We need a small round cap that closes the front of a faucet handle and carries a white button. The owner must be able to lift it off by hand to reach the screw beneath, yet it must not fall out in use.

The datum is the handle's front face, 16.6 mm across. In it is a plain bore, 14 mm in diameter and 2.6 mm deep. The screw's head stands in the middle of that bore, 7.6 mm across, and its top is 0.4 mm below the face. The white button is 14.6 mm across with a flat back and a 1.2 mm straight edge; it is to sit in the cap and stand a little proud.

There is no load beyond fingers and a cleaning cloth, but water and soap get everywhere. Make 40,000 a year.

Plain push-fit metal would either jam or drop out, so a rubber ring does the holding. The cap is turned from CW617N bar, with a 13.9 mm spigot, 2.4 mm long, in the 14 mm bore. Its 12.3 mm groove takes a 12 × 1 O-ring: 0.85 mm of room for a 1 mm cord, a 15% squeeze.

The rim is 16.6 mm across, to match the handle's face, and 2 mm high. Under it a groove 0.6 mm high and 0.7 mm deep takes a fingernail.

A 9 mm bore through the middle clears the screw's head by 0.7 mm a side. In front, a 15 mm recess, 0.7 mm deep, locates the button with 0.2 mm a side for adhesive. The button's straight edge then stands 0.5 mm above the rim. A 0.2 mm chamfer on the spigot eases it into the bore.

CAD program (CadQuery, mm):

```python
"""Bezel."""

import cadquery as cq

EDGE_BREAK = 0.2
BEZEL_D = 16.6
BEZEL_H = 2
BEZEL_RECESS = 15
BEZEL_FLOOR, BEZEL_SEAT, BEZEL_SPIGOT, BEZEL_BORE, BEZEL_GROOVE_D, BEZEL_GROOVE_W, BEZEL_RING_AT = 1.3, 14, 2.4, 9, 12.3, 1.3, -1.15
NAIL_GAP_D, NAIL_GAP = 15.2, 0.6  # under the bezel's rim, to lift it by


def groove(root_d, start, width):
    r = root_d / 2
    return cq.Workplane("XY", origin=(0, 0, start)).circle(r + 5).circle(r).extrude(width)


bezel = (
    cq.Workplane("XY")
    .circle(BEZEL_D / 2)
    .extrude(BEZEL_H)
    .faces("<Z")
    .workplane()
    .circle(BEZEL_SEAT / 2 - 0.05)
    .extrude(BEZEL_SPIGOT)
    .faces("<Z")
    .edges()
    .chamfer(EDGE_BREAK)
    .cut(groove(NAIL_GAP_D, 0, NAIL_GAP))
    .cut(groove(BEZEL_GROOVE_D, BEZEL_RING_AT - BEZEL_GROOVE_W / 2, BEZEL_GROOVE_W))  # an O-ring's grip holds the bezel over the screw
    .faces(">Z")
    .workplane(origin=(0, 0, 0))
    .cboreHole(BEZEL_BORE, BEZEL_RECESS, BEZEL_H - BEZEL_FLOOR)
)

result = bezel
```
